Behind the suction slot of a robot vacuum we need a lip that stops dirt from passing under and leads it in. Datum is the slot's centre, at floor level. The slot is 42 wide and 6 deep fore and aft, and its mouth is 3.5 up. The lip is held in a groove 1.25 wide that opens downward at 5 above the floor and is 3 deep. The groove's centreline runs straight across, 4.8 behind the slot's centre, for 44; from each end it turns forward by 33 degrees for 12.5 more, plus 0.2 of play. The machine weighs under 1 kg, so drag matters, and it crosses flooring strips 2 mm high. Owners should be able to pull the lip out and replace it. 100,000 a year.

The lip meets 2 mm strips and has to fold over them, so it is a rubbery TPE, which the presses mould as they do any other plastic.

Its back is 1.6 thick in a groove of 1.25. That squeeze holds it without glue, and a pull takes it out. The plan follows the groove: a straight part behind the slot and two wings, which together gather dirt from a width of 65.

It ends 0.7 above the floor. Touching would close the gap fully, but would brake a light machine and wear the edge. At 0.7 it still stops coarse grit, and air drawn in under it carries finer dust toward the slot.

To keep that gap, the back is only 2.3 high in a groove 3 deep. TPE changes its shape but not its volume: a back as high as the groove would have a section of 1.6 x 3 = 4.8 mm2 and the groove has 1.25 x 3 = 3.75 mm2, so 1.05 mm2 would be squeezed out below and push the edge down by at least 1.05 / 1.6 = 0.66, all but onto the floor. At 2.3 high, its top drawn 7.3 above the floor, the back has 1.6 x 2.3 = 3.7 mm2. Pressed home, these just fill the groove, and the edge stays at about 0.7.

Below the groove each side tapers by 5 degrees, from 1.6 to about 0.85 at the edge. The edge thus bends first, and the blade draws straight out of its mould.

The model, in CadQuery:

```python
"""Scraper. +y is forward, and the slot's centre is at y = 23; z = 0 is the floor of the room."""

import math
import cadquery as cq

SCRAPER_Y, SCRAPER_X, SCRAPER_WING, SCRAPER_SWEEP = 18.2, 22, 12.5, 33  # it closes the nozzle behind, and its wings lead dirt in; degrees
SCRAPER_THICK, SCRAPER_BACK = 1.6, 2.3  # the back's height, drawn free; squeezed to 1.25 thick, it fills the groove's depth of 3
SCRAPER_Z = 0.7
GROOVE_Z = 5


def scraper_plan(thick):
    """Straight behind the nozzle, with a wing swept forward at each end."""
    sweep = math.radians(SCRAPER_SWEEP)
    along, across = cq.Vector(math.cos(sweep), math.sin(sweep)), cq.Vector(-math.sin(sweep), math.cos(sweep))
    knee = lambda e: cq.Vector(SCRAPER_X - e * thick / 2 * math.tan(sweep / 2), SCRAPER_Y + e * thick / 2)
    tip = lambda e: cq.Vector(SCRAPER_X, SCRAPER_Y) + along * SCRAPER_WING + across * (e * thick / 2)
    right = [(p.x, p.y) for p in (knee(-1), tip(-1), tip(1), knee(1))]
    return right + [(-x, y) for x, y in right[::-1]]


plan = scraper_plan(SCRAPER_THICK)

back = cq.Workplane("XY", origin=(0, 0, GROOVE_Z)).polyline(plan).close().extrude(SCRAPER_BACK)

# the blade narrows toward the floor
blade = (
    cq.Workplane("XY")
    .polyline(plan)
    .close()
    .extrude(GROOVE_Z - SCRAPER_Z, taper=5)
    .mirror("XY")
    .translate((0, 0, GROOVE_Z))
)

result = back.union(blade)
```
